We need the hairy back of a toy spider, 500,000 a year. It closes the body and holds its contents down. From the seam: x forward, y left, z up, mm.

The lower shell's lip, 1 high, stands round the tail: outside, an ellipse of half axes 20.75 x 18.95 about x 1.5. Screws of 2 mm from below: (30, ±5.6, 0), (-15.3, 0, 6).

To hold: soft leg strips, top z 1.6, round posts at (22.3, ±7.8), (11.6, ±12.4), (-3.9, ±14.2); head lugs, top z 3.2, round front screws; a nut, top z 2.5, at x -8.3, pushed up by a screwdriver; a switch, top z -0.9, at x 28.6, pins in its middle.

Legs 5.7 wide, pulled with 70 N, leave at x 23.5, 16.6, 6.8 and -3.9. Parts inside reach z 10.9. The head, a dome 14.8 wide with its top at z 7.5, juts out in front from x 34.1. A badge sits on the back, its 2 mm pegs at (-3.4, ±4), slanting 40°.

Everything that must be held down can be reached by a rib from the roof, so the shell needs no further clips. It is moulded in ABS with a 1.0 mm wall, as an abdomen and a thorax dome with a brow on top. The outside is parted at its widest line, 4 mm over the seam, and flocked afterwards; the flock gives the hair and hides line and gate.

Ribs across the leg posts end at z 1.4 and so press the soft strips by 0.2 mm. Two crossed ribs, drafted to 5.0 x 1.1 mm at their ends, stop 0.15 mm over the nut and take the driver's push. Two forks stand over the switch's ends, clear of its pins.

The screws cut into bosses 4 mm across. The front pair pass through the head's lugs, so the head can't be drawn out. The badge's pegs slant, but their slots, 3.6 x 2.3 mm, run straight up and come out of the mould without a slide.

The part in CadQuery (millimetres):

```python
"""Upper shell."""

import math
import cadquery as cq

WALL, RIB, DRAFT, PLAY, LEAD_IN = 1.2, 1.0, 1, 0.15, 0.3
ABDOMEN, THORAX, BROW = (1.5, 22.3, 20.5, 22.2, 2), (21, 15.5, 12.5, 8.6, 3), (26.2, 10.2, 8.4, 8.3, 2)
WIDEST, TUCK = 4, 0.4  # abdomen and thorax are widest over the seam, and tuck in to it
UPPER_WALL = 1
ABDOMEN_INSIDE, THORAX_INSIDE = ((-1, 1, 3, 5, 7.5), (18, 29, 41, 53, 65, 77, 84)), ((-1, 0.5, 2, 3.5, 5), (22, 34, 46, 57, 68, 78, 85))
CROWN = (38, 51, 63, 74, 82, 86.5)  # latitudes of a dome's upper sections
BELLY = -7
MARK_TILT = 40
MARK_PEG_U, MARK_PEG_Y, MARK_PEG_D, MARK_PEG_L, MARK_SLOT_L = 9.5, 4, 2, 1.6, 3.6
FACE = (34.5, 7.8, 7.4, 9.5, 2.5)
FACE_WIDEST, FACE_UNDER = -2, -3.4
FACE_BACK = 34.1
LUG_T = 2.4
COXA_W, COXA_KNUCKLE = 5.1, 5.7
COXA = (COXA_W, COXA_W, COXA_KNUCKLE, 0)
LEGS = {
    "Front": ([(23.5, 9.8, 0, 4), (23.5, 17.6, 1.8, 4.1), (34.7, 33.1, 17.4, 3.6), (38.5, 36.2, 18.8, 3.9), (58.5, 48.8, 26.3, 3.3), (80.5, 54.2, 23.4, 2.3), (91, 56.4, 18, 0.6)],
              [COXA, (5.5, 3.8, 4.8, 0.8), (4.1, 4.5, 4.8, 0.2), (5.1, 3.5, 4.4, 0.4), (3.9, 2.6, 3.2, 0.3), (2.9, 2.3, 1.9, 0)]),
    "Second": ([(16.6, 12.4, 0, 4), (16.6, 20.4, 1.6, 4.2), (20.9, 36.2, 13.2, 3.5), (25.6, 41.6, 13.9, 3), (42.6, 58.6, 16, 3.2), (56.6, 62, 16.6, 2.1), (68.5, 61.7, 13.3, 0.6)],
               [COXA, (4.7, 3.9, 5.2, 1.1), (3.4, 3.6, 4.2, 0.2), (4.4, 3.4, 4.1, 0.5), (3.6, 2.2, 2.6, 0.8), (2.4, 2.1, 1.9, 0.2)]),
    "Third": ([(6.8, 17.2, 0, 4), (6.8, 22.2, 1.2, 4.1), (0.6, 33.2, 12.2, 3.6), (-4.2, 38.6, 11.3, 3.7), (-22.5, 50.9, 9.4, 3.2), (-38.1, 54.9, 0.8, 2.2), (-48.4, 53.5, -7.4, 0.6)],
              [COXA, (5, 4.6, 5.2, -0.3), (3.7, 4.2, 4.7, -0.1), (5.1, 3.4, 4.2, -0.4), (3.8, 2.4, 2.9, -0.3), (2.4, 2.1, 2.1, -0.2)]),
    "Rear": ([(-3.9, 16.8, 0, 4), (-3.9, 22.2, 0.6, 4.1), (-12.5, 28.4, 11.8, 3.9), (-20.6, 29.7, 13.2, 3.9), (-51, 30.1, 5.4, 3.4), (-63, 23.4, 1, 2.6), (-70.9, 15.7, -3.3, 0.6)],
             [COXA, (4.7, 4.3, 4.9, -0.2), (3.9, 4.2, 5, -0.3), (5.2, 3.3, 4.6, -0.9), (4, 2.6, 3.4, -0.1), (2.8, 2.4, 2.1, -0.3)]),
}
LEG_FORM = [(0.3, 0.6, 0.85, 0.82), (0.28, 0.68, 0.94, 0.82), (0.2, 0.45, 0.8, 0.84), (0.1, 0.5, 0.95, 0.9), (0.1, 0.58, 0.93, 1), (0.12, 0.55, 0.9, 1)]
POSTS = [(22.3, 7.8), (11.6, 12.4), (-3.9, 14.2)]
POST_D = 3.6
ANCHOR_TOP = 1.6
PINCH = 0.2  # a rib of the upper shell crosses each post and presses its eye down
PILOT_D = 1.6
SCREW_HOLE_D = 2.2
BOSS_D = 4
SPIGOT = 0.8
PILOT_DEPTH = 8
DOOR_SCREW_X = -8.3
KEEPER_T = 0.4
DOOR_SEAT = BELLY + 1.7
DOOR_BOSS_TOP = DOOR_SEAT + RIB
SCREW_FLOAT = 3.3
KEEPER_Z = DOOR_BOSS_TOP + SCREW_FLOAT
NUT_H = 1.6
NUT_Z = KEEPER_Z + KEEPER_T + 2 * PLAY + WALL
NUT_TOP = NUT_Z + NUT_H
CROSS_L, CROSS_T = 5.4, 1.5  # two crossed ribs of the upper shell end over the nut, and take the driver's push
SWITCH_L = 8.5
SWITCH_W = 3.7
SWITCH_H = 3.5
SWITCH_PIN_L = 3.2
SWITCH_X = 28.6
SWITCH_Z = -4.4
SWITCH_BACK = SWITCH_Z + SWITCH_H
FORK_W, FORK_GAP, FORK_LAP = 4, 2, 0.85  # two forks of the upper shell stand on its corners, clear of the pins and their solder
FRONT_SCREW_X, FRONT_SCREW_Y = 30, 5.6
SHELL_SCREWS = [(FRONT_SCREW_X, FRONT_SCREW_Y, 0), (FRONT_SCREW_X, -FRONT_SCREW_Y, 0), (-15.3, 0, 6)]  # where each boss meets its seat in the lower shell


def sin(degrees):
    return math.sin(math.radians(degrees))


def cos(degrees):
    return math.cos(math.radians(degrees))


def oval(plane, rear, front, half, fullness=2, points=24):
    """A smooth outline, symmetric about x. Fullness 2 is an ellipse, 3 has shoulders."""
    turns = [180 + 360 * k / points for k in range(points)]
    reach = [(abs(cos(t)) ** fullness + abs(sin(t)) ** fullness) ** (-1 / fullness) for t in turns]
    spots = [((rear + front) / 2 + (front - rear) / 2 * r * cos(t), half * r * sin(t)) for t, r in zip(turns, reach)]
    return plane.spline(spots, periodic=True, parameters=list(range(points + 1)), makeWire=True)


def stack(rows, fullness):
    """A loft through level ovals."""
    wires = [oval(cq.Workplane(origin=(0, 0, z)), rear, front, half, fullness).val() for z, rear, front, half in rows]
    return cq.Workplane(obj=cq.Solid.makeLoft(wires))


def post(x, y, d, low, high, spread=DRAFT):
    """A round boss or core pin, d across at its top; it spreads downward by its draft."""
    cone = cq.Solid.makeCone(d / 2 + (high - low) * math.tan(math.radians(spread)), d / 2, high - low)
    return cq.Workplane(obj=cone).rotate((0, 0, 0), (0, 0, 1), 35).translate((x, y, low))


def rib(rear, front, right, left, low, high, taper=0):
    """A rib or block between those x and y, from low to high."""
    return (
        cq.Workplane(origin=((rear + front) / 2, (right + left) / 2, low))
        .rect(front - rear, left - right)
        .extrude(high - low, taper=taper)
    )


def dome_rows(dome, widest, latitudes, grow=0):
    x, long, half, high, _ = dome
    return [(widest + (high + grow) * sin(a), x - (long + grow) * cos(a), x + (long + grow) * cos(a), (half + grow) * cos(a)) for a in latitudes]


def rim_row(dome, z, inset):
    x, long, half, _, _ = dome
    return z, x - long + inset, x + long - inset, half - inset


def face_dome(grow=0):
    return stack([rim_row(FACE, FACE_UNDER - grow, 0.4 - grow), *dome_rows(FACE, FACE_WIDEST, (0, 12, 25, *CROWN), grow)], FACE[4])


MARK_PLACE = cq.Location((ABDOMEN[0], 0, WIDEST), (0, 1, 0), -MARK_TILT)


def back_height(u, y=0):
    """How high the back stands in the marking's frame."""
    _, long, half, high, _ = ABDOMEN
    return math.sqrt(((long + high) / 2) ** 2 * (1 - (y / half) ** 2) - u ** 2)


REACH = 60  # beyond everything on the shells


def upper_skin():
    abdomen, thorax = [
        stack([rim_row(dome, 0, TUCK), rim_row(dome, WIDEST / 2, TUCK / 4.5), *dome_rows(dome, WIDEST, (0, 12, 25, *CROWN))], dome[4])
        for dome in (ABDOMEN, THORAX)
    ]
    brow = stack(dome_rows(BROW, WIDEST, (12, 25, *CROWN)), BROW[4])  # a furrow runs each side of it, from the fovea to the face
    return abdomen.union(thorax).union(brow)


def upper_air():
    """All that lies under the upper shell: its room and openings, less its bosses and ribs."""
    top = WIDEST + ABDOMEN[3]
    air = rib(-REACH, REACH, -REACH, REACH, -REACH, 0)
    for dome, (levels, latitudes) in ((ABDOMEN, ABDOMEN_INSIDE), (THORAX, THORAX_INSIDE)):
        skirt = [rim_row(dome, z, TUCK + UPPER_WALL + z * sin(1.5 * DRAFT)) for z in levels]
        air = air.union(stack(skirt + dome_rows(dome, WIDEST, latitudes, -UPPER_WALL), dome[4]))
    air = air.union(face_dome(PLAY))

    # a rib across each post of the soft leg strips
    for x, y in POSTS:
        for side in (1, -1):
            air = air.cut(rib(x - RIB * 0.6, x + RIB * 0.6, *sorted((side * (y - POST_D * 0.7), side * REACH / 2)), top, ANCHOR_TOP - PINCH, DRAFT / 2))

    # an arch over each coxa
    for joints, _ in LEGS.values():
        plane = cq.Workplane("XZ", origin=(joints[0][0], joints[0][1] - PLAY, -PLAY))
        arch = oval(
            plane, -COXA_KNUCKLE / 2, COXA_KNUCKLE / 2, COXA_KNUCKLE / 2 * LEG_FORM[0][3] + 0.6 * joints[1][2] + PLAY, 2.6
        ).extrude(joints[0][1] - joints[1][1] - 1)
        air = air.union(arch).union(arch.mirror("XZ"))

    # the screw bosses, and the cross that backs the door's nut
    along, across = [
        rib(DOOR_SCREW_X - long / 2, DOOR_SCREW_X + long / 2, -wide / 2, wide / 2, top, NUT_TOP + PLAY, DRAFT / 2)
        for long, wide in ((CROSS_L, CROSS_T), (CROSS_T, CROSS_L))
    ]
    bosses = along.union(across)
    for x, y, z in SHELL_SCREWS:
        boss = cq.Solid.makeCone(BOSS_D / 2, BOSS_D / 2 + (top - z) * sin(DRAFT / 2), top - z)
        bosses = bosses.union(cq.Workplane(obj=boss).translate((x, y, z)))
    # a rib ties that cross and the tail boss to the wall; one across each front boss holds the face's lug down
    _, _, z = SHELL_SCREWS[-1]
    bosses = bosses.union(rib(ABDOMEN[0] - ABDOMEN[1], DOOR_SCREW_X, -RIB * 0.62, RIB * 0.62, top, z + 2 * SPIGOT, DRAFT / 2))
    thorax_top = WIDEST + THORAX[3]
    for side in (1, -1):
        bosses = bosses.union(rib(FRONT_SCREW_X - RIB * 0.6, FRONT_SCREW_X + RIB * 0.6, *sorted((side * FORK_W / 2, side * THORAX[2])), thorax_top, SPIGOT + LUG_T, DRAFT / 2))
        # the forks on the switch's ends
        x = SWITCH_X + side * (SWITCH_L / 2 - FORK_LAP + RIB / 2)
        fork = rib(x - RIB * 0.6, x + RIB * 0.6, -FORK_W / 2 - 0.1, FORK_W / 2 + 0.1, thorax_top, SWITCH_BACK + PLAY, DRAFT / 2)
        gap = rib(x - WALL, x + WALL, -FORK_GAP / 2, FORK_GAP / 2, SWITCH_BACK, SWITCH_BACK + SWITCH_PIN_L + RIB, DRAFT)
        bosses = bosses.union(fork.cut(gap))
    air = air.cut(bosses)

    air = air.union(post(DOOR_SCREW_X, 0, SCREW_HOLE_D, NUT_TOP, NUT_TOP + RIB))  # room for the door screw's tip
    for x, y, z in SHELL_SCREWS:
        air = air.union(post(x, y, PILOT_D - 0.15, z - 1, z + PILOT_DEPTH, DRAFT / 2))
        air = air.union(post(x, y, PILOT_D - PLAY, z, z + LEAD_IN, 45))

    # slots for the marking's pegs, which slant through the wall
    pegs = [
        ((MARK_PLACE * cq.Location((MARK_PEG_U, 0, back_height(MARK_PEG_U, y) - MARK_PEG_L * 0.4))).toTuple()[0][0], y)
        for y in (MARK_PEG_Y, -MARK_PEG_Y)
    ]
    slots = (
        cq.Workplane(origin=(0, 0, top / 2))
        .pushPoints(pegs)
        .slot2D(MARK_SLOT_L, MARK_PEG_D + 2 * PLAY)
        .extrude(top / 2 + 1)
    )
    return air.union(slots)


shell = (
    upper_skin()
    .union(rib(THORAX[0], FACE_BACK, -SWITCH_W, SWITCH_W, SWITCH_BACK - 1, 1))  # the forks reach under the seam
    .cut(upper_air())
)

result = shell
```
